Three parallel 10 mm cranks in a register damper must move as one, and stay wherever they are left. Datum: midway between the two blade pins, at the blades' drive-end faces; x runs toward the end wall.

- Blade pins: y = ∓21.5, z = ∓0.2, with 2.5 mm tails to be set in this part. Their 1 mm collars lie against the blades.
- Wheel pin: 3 mm, at y = 22, z = 18.5, sliding through.
- Blade axles: 5 mm wide, 10 mm from the blade pins. They run through the part's plane to the wall, always below z = −4.4.
- End wall: x = 13. Wheel rim: from x = 3, passing beside the part.
- Toward the wall, room is free only within y = ±6.5, z = −10 to 4.5.
- Motion: an 89° arc of 10 mm radius, without turning.
- Air brings 12 N·mm to the cranks. Hold it with a threefold margin and stay easy for a thumb.
- Damp, gritty air. 200,000 a year.

Link and brake can be one part if the link is also the spring. Holding 12 N·mm on a 10 mm crank with friction of 0.2 takes 6 N, so I aim for 20 N against the end wall.

The part is blanked from 0.5 mm spring steel, formed on a multi-slide and blackened; damp may rust it. An 8 mm wide bar joins the blade pins, and one arm rises to the wheel pin. It lies 1.5 mm from the wheel's rim.

A foot 12 mm wide folds back from the lower edge and rubs on the wall. The bar is cambered when free and flat as fitted, so its arms press both blades endwise. Free, each arm stands out 6° toward its blade from y = ±8.5, and each of the foot's two bends is 3° more open. The program draws the fitted shape: made without these angles, the spring would be squeezed by 0.2 mm instead of 2.5 mm, and press with under 2 N.

20 N × 13.5 mm over 0.5 mm³ gives 540 MPa in the foot, and more at the neck's corners. These are therefore rounded to 2 mm, and the bends have a 3 mm inside radius. Blade-pin holes are 2.7 mm; the wheel pin gets 3.2 mm.

The part in CadQuery (millimetres):

```python
"""Tie bar. A leaf spring, cambered when free and flat as fitted: its foot rubs on the end plate, and its arms press the blades endwise.

It is drawn as fitted. x and y here are the brief's y and z; z runs toward the end wall, from the collars' seat at the brief's x = 1.
"""

import math

import cadquery as cq

SIDE_L = 242
CORNER_R = 2
AXLE_Y = 21.5
AXLE_DEPTH = 40
AXLE_RISE = 0.2
WHEEL_X = 114.5
WHEEL_Y = 22
WHEEL_DEPTH = 21.5
RIM_W = 3.5
EYE_HOLE = 3.2
BAR_T, BAR_W, BAR_BEND, FOOT_W = 0.5, 8, 3, 12
ROOT_R = 2  # the foot leaves the bar on a flat neck with round corners, where the spring is bent most
FOOT_PRESS = 0.2  # drawn overlap with the wall; with the free shape's angles (6 degrees on each arm, 3 at each bend of the foot) the spring is squeezed by 2.5 mm: 10 N on each blade, and 3 to 5 N at the wheel's rim
RIM_GAP = 1.5  # the wheel's rim passes the tie bar, also when the wheel tips on its stud
RIVET_TAIL_D = 2.5
RIVET_FIT = 0.2
END_X = SIDE_L / 2
AXLES = [(side * AXLE_Y, side * AXLE_RISE - AXLE_DEPTH) for side in (-1, 1)]
BAR_X = WHEEL_X - RIM_W - RIM_GAP - BAR_T
FOOT_H = END_X - BAR_X + FOOT_PRESS
BAR_HOLES = [(y, z + AXLE_DEPTH) for y, z in (*AXLES, (WHEEL_Y, -WHEEL_DEPTH))]


def flat_bar():
    """The tie bar's flat part: it joins the two blade pins, and reaches up to the wheel's pin."""
    r = BAR_W / 2
    top = BAR_HOLES[2][1]
    neck = FOOT_W / 2
    root_x = neck + ROOT_R * (1 - math.sqrt(0.5))
    root_y = -r - ROOT_R * (1 - math.sqrt(0.5))
    return (
        cq.Workplane("XY")
        .moveTo(-AXLE_Y, r)
        .lineTo(WHEEL_Y - 2 * r, r)
        .tangentArcPoint((WHEEL_Y - r, 2 * r), relative=False)
        .lineTo(WHEEL_Y - r, top)
        .threePointArc((WHEEL_Y, top + r), (WHEEL_Y + r, top))
        .lineTo(WHEEL_Y + r, 0)
        .tangentArcPoint((WHEEL_Y, -r), relative=False)
        .lineTo(neck + ROOT_R, -r)
        .threePointArc((root_x, root_y), (neck, -r - ROOT_R))
        .lineTo(-neck, -r - ROOT_R)
        .threePointArc((-root_x, root_y), (-neck - ROOT_R, -r))
        .lineTo(-AXLE_Y, -r)
        .threePointArc((-AXLE_Y - r, 0), (-AXLE_Y, r))
        .close()
        .pushPoints(BAR_HOLES[:2])
        .circle((RIVET_TAIL_D + RIVET_FIT) / 2)
        .pushPoints(BAR_HOLES[2:])
        .circle(EYE_HOLE / 2)
        .extrude(BAR_T)
    )


def folded_foot():
    """The foot, folded back over the bar."""
    t = BAR_T
    bend = -BAR_W / 2 - ROOT_R  # where the bends meet the flats
    inner, outer = BAR_BEND, BAR_BEND + t
    return (
        cq.Workplane("YZ")
        .moveTo(0, 0)
        .lineTo(bend, 0)
        .tangentArcPoint((bend - outer, outer), relative=False)
        .lineTo(bend - outer, FOOT_H - outer)
        .tangentArcPoint((bend, FOOT_H), relative=False)
        .lineTo(BAR_W / 2, FOOT_H)
        .lineTo(BAR_W / 2, FOOT_H - t)
        .lineTo(bend, FOOT_H - t)
        .tangentArcPoint((bend - inner, FOOT_H - outer), relative=False)
        .lineTo(bend - inner, outer)
        .tangentArcPoint((bend, t), relative=False)
        .lineTo(0, t)
        .close()
        .extrude(FOOT_W / 2, both=True)
        .edges("|Z")
        .edges(">Y")
        .fillet(CORNER_R)
    )


result = flat_bar().union(folded_foot())
```
